Wanted: the top surface of a drone's wing, 1,000 mm in span, carried by ribs and two spars. Coordinates are u aft and v up, from the flat underside below the front tilt shaft.

- The crown is an arc of radius 400 from (25, 48) to (177, 32), and the surface leaves it at 17 degrees downward.
- Ahead of it, the leading edge sheet, 0.5 mm thick, comes over the top and laps onto this piece from (11, 47) to (25, 48). No step may face forward.
- A flaperon with a round nose of radius 12 turns 25 degrees each way about (202, 12). The gap above it should be covered at every angle, without contact.
- A satellite receiver lies under a flush hatch, 80 mm along the chord and 112 mm across, with 8 mm corners, centred at u = 102 on the centreline.
- Yearly need: 20.

A surface that curves one way only can be made from flat sheet, so this is 0.5 mm aircraft plywood, cut by laser, rolled to the crown and painted. At a radius of 400 mm the sheet hardly strains.

The whole piece lies 0.5 mm below the wing's outer line. That lets the leading edge sheet lap over its first 14 mm, with a step that faces aft.

Behind the crown it runs on straight for 20.5 mm as a shroud. Its lower edge ends 14.0 mm from the hinge, so it clears the 12 mm nose by 2 mm. Because the nose is round about the hinge, that gap stays the same: even with the flaperon 25 degrees up, the edge still faces the arc and not the flat behind it.

The hatch opening is 0.3 mm larger than the hatch all round, with corners to match. The hatch's own frame is bonded underneath and makes up for the sheet cut away.

CAD program (OpenSCAD, mm):

```openscad
// Upper skin.

$fn = 96;
ARC_STEP = 0.5;  // degrees per facet of a traced arc

HALF_SPAN = 500;
SKIN = 0.5;
NOSE_U = -26.5;
SKIN_END_U = 193;
LAP = 14;
NOSE_RUNS = [SKIN_END_U - NOSE_U, [14, 135], 1, [76, 40]];  // flats, and arcs as [radius, degrees]
CROWN_R = 400;
CROWN_TURN = 22;
SHROUD = 20.5;
TOP_RUNS = [LAP, [CROWN_R, CROWN_TURN], SHROUD];
HATCH_TURN = 11;  // degrees along the crown to its middle
HATCH_L = 80;
HATCH_W = 112;
HATCH_CORNER = 8;
HATCH_GAP = 0.3;

function polar(radius, degrees, centre = [0, 0]) =
    centre + radius * [cos(degrees), sin(degrees)];

// The place and heading after one flat or clockwise arc.
function advance(at, heading, run) =
    is_list(run)
        ? [polar(run[0], heading - run[1] + 90, polar(run[0], heading - 90, at)), heading - run[1]]
        : [polar(run, heading, at), heading];

// The place and heading at the end of all the runs.
function trace_end(at, heading, runs, i = 0) =
    i == len(runs)
        ? [at, heading]
        : let (next = advance(at, heading, runs[i]))
          trace_end(next[0], next[1], runs, i + 1);

// Follows flats and clockwise arcs; gives the points that lie inset to their right.
function trace(at, heading, runs, inset = 0, i = 0) =
    i == len(runs)
        ? [polar(inset, heading - 90, at)]
        : let (
              run = runs[i],
              next = advance(at, heading, run),
              steps = is_list(run) ? ceil(run[1] / ARC_STEP) : 1,
              points = is_list(run)
                  ? let (centre = polar(run[0], heading - 90, at))
                    [for (k = [0 : steps - 1])
                        polar(run[0] - inset, heading + 90 - run[1] * k / steps, centre)]
                  : [polar(inset, heading - 90, at)]
          )
          concat(points, trace(next[0], next[1], runs, inset, i + 1));

function reversed(points) = [for (i = [len(points) - 1 : -1 : 0]) points[i]];

// The section of a skin between two insets of a traced line.
module band(start, heading, runs, outer, inner) {
    polygon(concat(
        trace(start, heading, runs, outer),
        reversed(trace(start, heading, runs, inner))
    ));
}

LAP_END = trace_end([SKIN_END_U, 0], 180, NOSE_RUNS);
LAP_START = LAP_END[0];
LAP_HEADING = LAP_END[1];
CROWN_CENTRE = polar(CROWN_R, LAP_HEADING - 90, polar(LAP, LAP_HEADING, LAP_START));

// A place on the wing's crown, turn degrees behind the lap, with z outward.
module on_crown(turn, inset = 0) {
    p = polar(CROWN_R - inset, LAP_HEADING + 90 - turn, CROWN_CENTRE);
    translate([p[0], 0, p[1]])
        rotate([0, turn - LAP_HEADING, 0])
            children();
}

module rounded_rectangle(length, width, radius) {
    offset(r = radius)
        square([length - 2 * radius, width - 2 * radius], center = true);
}

difference() {
    rotate([90, 0, 0])
        linear_extrude(height = 2 * HALF_SPAN, center = true)
            band(LAP_START, LAP_HEADING, TOP_RUNS, SKIN, 2 * SKIN);

    on_crown(HATCH_TURN)
        translate([0, 0, -10])
            linear_extrude(height = 10)
                rounded_rectangle(HATCH_L + 2 * HATCH_GAP, HATCH_W + 2 * HATCH_GAP, HATCH_CORNER + HATCH_GAP);
}
```
